The stator is the working cylinder of a vacuum pump's outlet stage, clamped between two ground plates in an oil bath. Datum: rotor axis; z = 0 at the end plate, z = 20 at the centre plate; u across, v up.

- Rotor 47.97; its vanes sweep a 60 bore centred at v = −6.
- The gap at the top is set at assembly on a 0.025 foil, so the stator must be able to shift before it is fixed.
- Two M4 × 20 screws into the centre plate at (±36, −12), gripping 13; nothing may stand above the end face.
- Four M6 tie bolts pass at (±35, 12) and (±27, −33).
- Gas enters from a 10 mm hole in the centre plate at (20, 20).
- Outlet valve on a flat at v = 31: a leaf 14 wide, u −20 to 32, along z = 10; port centre u = −13; M4 screws at u 17 and 26.
- Vacuum to 1.3 bar absolute, 80 °C. 5,000 a year.

The bore must stay round, take a honed finish and seal against plates by oil alone, so I use grey iron, cast with stock, then bored, ground and honed. The outside follows the bore, which leaves a wall of about 7 mm, with lobes for the bolts.

Shifting on the foil needs play: the M4 holes are 4.5 mm and the tie bolt holes 6.4 mm. Counterbores 7 mm deep sink the M4 heads below the end face.

The inlet is a 10 mm pocket that breaks into the bore's edge. It is only 6 mm deep because the valve's screw holes come down behind it; that depth leaves 2 mm of iron between them.

The outlet port is 8 mm, which gives the 14 mm leaf a 3 mm land on each side. The screw threads are 6.5 mm deep, and their pilot holes stop short of the bore.

The part in CadQuery (millimetres):

```python
"""Second stator."""

import cadquery as cq

CLOSE_M6 = 6.4
CLEAR_M4 = 4.5
BORE = 60
OFFSET = 6
SECOND_L = 20
BLOCK_R, DECK_W, CAST_STOCK = 37, 66, 2
DECK = 31
TIE_BOLTS = [(-35, 12), (35, 12), (27, -33), (-27, -33)]
STATOR_SCREWS = [(-36, -12), (36, -12)]
HEAD_ROOM = 8
SECOND_GRIP = 13
TRANSFER_U = 20
TRANSFER_V = 20
TRANSFER_D = 10
INTAKE_DEPTH = 6
VALVE_U = -13
VALVE_D = 8
VALVE_DEPTH = 16
VALVE_SCREWS = (17, 26)
VALVE_THREAD_L = 6.5
FAR_FACE = cq.Plane((0, 0, 0), (-1, 0, 0), (0, 0, -1))  # the face at z = 0, against the end plate, seen from outside


def from_above(v):
    """The level v of a piece that is built along the shaft; places on it are (along, across)."""
    return cq.Plane((0, v, 0), (0, 0, 1), (0, 1, 0))


def iron_casting(length, deck):
    """The section that plates and stators share, as cast: parted at half length, with stock on faces and deck."""
    section = (
        cq.Sketch()
        .push([(0, -OFFSET)])
        .circle(BLOCK_R)
        .push([(0, (deck + CAST_STOCK) / 2)])
        .rect(DECK_W, deck + CAST_STOCK)
        .push(TIE_BOLTS + STATOR_SCREWS)
        .circle(6.5)
        .clean()
        .reset()
        .vertices()
        .fillet(3)
    )
    return (
        cq.Workplane("XY", origin=(0, 0, length / 2))
        .placeSketch(section)
        .extrude(length / 2 + CAST_STOCK, taper=1.1)
        .mirror("XY", (0, 0, length / 2), union=True)
    )


def iron_block(length, deck=DECK, bolt_hole=CLOSE_M6):
    envelope = cq.Workplane("XY", origin=(0, deck - 50, 0)).box(100, 100, length, centered=(True, True, False))
    return (
        iron_casting(length, deck)
        .intersect(envelope)
        .copyWorkplane(cq.Workplane("XY", origin=(0, 0, length)))
        .pushPoints(TIE_BOLTS)
        .hole(bolt_hole)
    )


def stator(length, valve_at, deck=DECK):
    return (
        iron_block(length, deck)
        .copyWorkplane(cq.Workplane("XY", origin=(0, 0, length)))
        .pushPoints([(0, -OFFSET)])
        .hole(BORE)
        .copyWorkplane(cq.Workplane(from_above(DECK)))
        .pushPoints([(valve_at, VALVE_U)])
        .hole(VALVE_D, VALVE_DEPTH)
        .copyWorkplane(cq.Workplane(from_above(DECK)))
        .pushPoints([(valve_at, u) for u in VALVE_SCREWS])
        .cboreHole(3.3, 4, VALVE_THREAD_L, VALVE_THREAD_L + 2)
    )


body = (
    stator(SECOND_L, SECOND_L / 2)
    .copyWorkplane(cq.Workplane(FAR_FACE))
    .pushPoints(STATOR_SCREWS)
    .cboreHole(CLEAR_M4, HEAD_ROOM, SECOND_L - SECOND_GRIP)
    .copyWorkplane(cq.Workplane("XY", origin=(0, 0, SECOND_L)))
    .pushPoints([(TRANSFER_U, TRANSFER_V)])
    .hole(TRANSFER_D, INTAKE_DEPTH)
)

result = body
```
